Two parallel rods move a robot's wrist up and down. This piece joins them at the bottom and carries the wrist. Origin: the piston rod's axis, at the rod's shoulder.

- Piston rod: shoulder on top, M10 stud 14 mm long.
- Guide rod: 16 mm, plain, hollow, 41 mm in front, ending 14 mm below the shoulder; its angle and height are set at assembly. Three air tubes and a lead come out of its lower end and need a way down.
- Wrist body below: three M4 threads at (−12.5, 7), (−12.5, −12) and (−10, −28) mm, x sideways and y backward. The inner ring of a 10 mm bearing lies flush in its top at the origin and must turn free.
- An inductive switch looks down from 2 mm above the shoulder, at x = 12, y = 23 to 30; it senses any metal, aluminium included, at 3 mm.
- Stopping force between the rods: 510 N on average.
- 600 a year.

The stop acts on one rod and the drive on the other, so the piece bends: 510 N × 41 mm = 21 N m. A block 36 mm wide and 19 mm thick stays under 15 MPa even across the M10 hole, so 6061 is ample and keeps the moving mass low.

It is milled, with both rods' holes and the top face, which squares the piston rod's shoulder, cut in one set-up so the rods stay parallel. The piston rod screws in up to its shoulder. The guide rod needs free setting, so its hole is slit and an M4 screw pinches it. At about 3 kN of screw force and 0.15 friction the grip is about 900 N; impact peaks are still to be tested.

The wrist's screw heads are sunk 5 mm. A 15 mm recess, 1 mm deep, clears the bearing's inner ring. A tongue at the back reaches y = 31 mm under the switch, so no separate target is needed.

The model, in FreeCAD:

```python
"""Tie plate. The piston rod's axis is at x = y = 0, and its shoulder bears on the top face at z = 46."""

import math

import FreeCAD as App
import Part
from FreeCAD import Vector

ROD_D = 16
RAIL_Y = (23, 31)
GUIDE_Y = -41
UP_SWITCH_X = 12
TIE_Z, TIE_W, TIE_Y = (27, 46), 36, (-59, 14)
WRIST_SCREWS = [(-12.5, 7), (-12.5, -12), (-10, -28)]
CLEAR = {3: 3.4, 4: 4.5, 5: 5.5, 6: 6.6, 8: 9}
CAP_HEAD = {3: 5.5, 4: 7, 5: 8.5, 6: 10}
X = Vector(1, 0, 0)
Z = Vector(0, 0, 1)


def outline(points, z):
    """A closed figure through corners (u, v, radius)."""
    corners = [Vector(u, v, z) for u, v, radius in points]
    arcs = []
    for i, (u, v, radius) in enumerate(points):
        corner = corners[i]
        back = (corners[i - 1] - corner).normalize()
        ahead = (corners[(i + 1) % len(corners)] - corner).normalize()
        half_angle = back.getAngle(ahead) / 2
        reach = radius / math.tan(half_angle)
        middle = (back + ahead).normalize() * (radius / math.sin(half_angle) - radius)
        arcs.append((corner + back * reach, corner + middle, corner + ahead * reach))
    edges = []
    for i, (start, middle, end) in enumerate(arcs):
        edges.append(Part.Arc(start, middle, end).toShape())
        edges.append(Part.LineSegment(end, arcs[(i + 1) % len(arcs)][0]).toShape())
    return Part.Face(Part.Wire(edges))


def block(xs, ys, zs):
    return Part.makeBox(xs[1] - xs[0], ys[1] - ys[0], zs[1] - zs[0], Vector(xs[0], ys[0], zs[0]))


def hole(point, way, d, depth):
    return Part.makeCylinder(d / 2, depth, Vector(*point), way)


def sunk(point, way, d, mouth):
    """A 90 degree countersink or lead-in."""
    return Part.makeCone(mouth / 2, d / 2, (mouth - d) / 2, Vector(*point), way)


def seat(point, way, d, depth):
    return [hole(point, way, d, depth), sunk(point, way, d, d + 1)]


def counterbored(point, way, d, depth, sink):
    return [hole(point, way, CLEAR[d], depth), hole(point, way, CAP_HEAD[d] + 1, sink)]


TIE_SCREW_Y, TIE_MIDDLE = GUIDE_Y - 12.5, sum(TIE_Z) / 2

(low, high), half = TIE_Z, TIE_W / 2
plate = outline([
    (-half, TIE_Y[0], 3),
    (half, TIE_Y[0], 3),
    (half, RAIL_Y[1], 2),
    (UP_SWITCH_X - 5, RAIL_Y[1], 2),
    (UP_SWITCH_X - 5, TIE_Y[1], 6.5),
    (-half, TIE_Y[1], 3),
], low).extrude(Z * (high - low))

cuts = [
    hole((0, 0, low), Z, 10, high - low),
    hole((0, 0, low), Z, 15, 1),  # clears the bearing's inner ring
]
cuts += seat((0, GUIDE_Y, high), -Z, ROD_D, high - low)
cuts.append(block((-0.75, 0.75), (TIE_Y[0], GUIDE_Y), TIE_Z))
cuts += counterbored((-half, TIE_SCREW_Y, TIE_MIDDLE), X, 4, half, 6)
cuts.append(hole((0, TIE_SCREW_Y, TIE_MIDDLE), X, 4, half))
for x, y in WRIST_SCREWS:
    cuts += counterbored((x, y, high), -Z, 4, high - low, 5)

for tool in cuts:
    plate = plate.cut(tool)

result = plate.removeSplitter()
Part.show(result)
```
